- Drives the hollow input shaft of a robot's wrist gear by a toothed belt, HTD 5M, 9 mm wide, at 1:1 from a motor pulley with 32 teeth and two rims.
- Datum: the shaft's end face, z = 0, axis upright. Shaft Ø38 outside, Ø29 inside, six M3 threads on Ø33.5 in its end.
- The belt runs between z = 0 and z = 9.
- A Ø25 tool shaft slides and turns through the middle.
- The gear's cover lies at z = -4. Another pulley begins at z = 19.5, and a spare belt must pass beneath it, so stay below z = 11.
- 2.8 N m at peak, up to 6,000 rpm, two shifts a day.
- 800 a year.

The belt runs beyond the shaft's end, so the pulley has to stand on that end. I turn it from 6061, mill the 32 grooves and hard-anodise it, since the belt wears bare aluminium.

The toothed part is 11 mm wide, 1 mm more than the belt at each edge, and ends at z = 10. There is one rim, at the bottom, 1.5 mm above the gear's cover. The motor's pulley already guides the belt both ways, and an open top lets it slip on.

A Ø38 socket, 2.5 mm deep, centres the pulley on the shaft. Above it lies a 6 mm web with six M3 screws, which carry 2.8 / 0.01675 / 6 = 28 N each by friction. Their heads sit in a Ø41 recess, 4 mm deep, which leaves 2.2 mm under the grooves. The Ø28 bore clears the tool shaft by 1.5 mm.

The model, in CadQuery:

```python
"""Roll pulley. Fitted rim down on the roll gear's hollow shaft.

Drawn upside down: z = 0 is the open top, 10 mm above the shaft's end face, which meets the pulley at z = 10 here.
ROLL_SHAFT_TOP and ROLL_PULLEY_Z are heights above the underside of the robot's forearm; only their difference counts.
"""

import math
import cadquery as cq

CLEAR = {3: 3.4, 4: 4.5, 5: 5.5, 6: 6.6, 8: 9, 10: 11}
LEAD_IN = 0.5
ROLL_SHAFT, ROLL_SHAFT_TOP, ROLL_SHAFT_PCD = 38, 44, 33.5
BELT_PITCH = 5
PITCH_LINE = 0.57
BELT_EDGE = 1
ROLL_BELT_W = 9
GROOVE_DEPTH, GROOVE_R, GROOVE_FLARE, TOOTH_R = 2.2, 1.6, 6, 0.5
ROLL_TEETH = 32
ROLL_TEETH_W = ROLL_BELT_W + 2 * BELT_EDGE
ROLL_PULLEY_Z = 43
RIM_T = 1.5
RIM_OUT = 1.9


def tip_radius(teeth):
    return teeth * BELT_PITCH / math.tau - PITCH_LINE


def groove_side(teeth):
    """One side of the groove that lies along +x: the centres of its bottom and of the tooth's corner, and the normal of the flank between them."""
    tip, flare = tip_radius(teeth), math.radians(GROOVE_FLARE)
    along = cq.Vector(math.cos(flare), math.sin(flare))
    bottom, normal = cq.Vector(tip - GROOVE_DEPTH + GROOVE_R, 0), cq.Vector(-math.sin(flare), math.cos(flare))
    start = bottom + normal * (GROOVE_R + TOOTH_R)
    flank = math.sqrt((tip - TOOTH_R) ** 2 - start.dot(normal) ** 2) - start.dot(along)
    return bottom, start + along * flank, normal


def grooves(teeth, width):
    """The grooves of an HTD 5M pulley, with round bottoms, flared flanks and rounded corners."""
    bottom, corner, normal = groove_side(teeth)
    low, high, out = bottom + normal * GROOVE_R, corner - normal * TOOTH_R, corner.normalized()
    outer = corner + out * 2
    groove = (
        cq.Workplane("XY")
        .moveTo(bottom.x - GROOVE_R, 0)
        .threePointArc(bottom + (normal - cq.Vector(1, 0)).normalized() * GROOVE_R, low)
        .lineTo(high.x, high.y)
        .threePointArc(corner + (out - normal).normalized() * TOOTH_R, corner + out * TOOTH_R)
        .lineTo(outer.x, outer.y)
        .lineTo(outer.x, 0)
        .mirrorX()
        .extrude(width)
        .val()
    )
    return cq.Workplane("XY").polarArray(0, 0, 360, teeth).eachpoint(lambda loc: groove.moved(loc))


def pulley_outside(teeth, width):
    """A pulley's profile: teeth from z = 0, then a rim."""
    r = tip_radius(teeth)
    return [(r, 0), (r, width), (r + RIM_OUT, width), (r + RIM_OUT, width + RIM_T)]


def bore_profile(d, height, bottom=0):
    return [(d / 2 + LEAD_IN, height), (d / 2, height - LEAD_IN), (d / 2, bottom)]


ROLL_PULLEY_SEAT, ROLL_PULLEY_WEB, ROLL_PULLEY_RECESS, ROLL_PULLEY_WAY = ROLL_PULLEY_Z + ROLL_TEETH_W - ROLL_SHAFT_TOP, 4, 41, 28
ROLL_PULLEY_SOCKET = [*bore_profile(ROLL_SHAFT, ROLL_TEETH_W + RIM_T, ROLL_PULLEY_SEAT), (ROLL_PULLEY_WAY / 2, ROLL_PULLEY_SEAT)]
ROLL_PULLEY_HOLLOW = [(ROLL_PULLEY_WAY / 2, ROLL_PULLEY_WEB), (ROLL_PULLEY_RECESS / 2, ROLL_PULLEY_WEB), (ROLL_PULLEY_RECESS / 2, 0)]

holes = (
    cq.Workplane("XY", origin=(0, 0, ROLL_PULLEY_WEB))
    .polarArray(ROLL_SHAFT_PCD / 2, 0, 360, 6)
    .circle(CLEAR[3] / 2)
    .extrude(ROLL_PULLEY_SEAT - ROLL_PULLEY_WEB)
)

result = (
    cq.Workplane("XZ")
    .polyline(pulley_outside(ROLL_TEETH, ROLL_TEETH_W) + ROLL_PULLEY_SOCKET + ROLL_PULLEY_HOLLOW)
    .close()
    .revolve(360, (0, 0, 0), (0, 1, 0))
    .cut(grooves(ROLL_TEETH, ROLL_TEETH_W))
    .cut(holes)
)
```
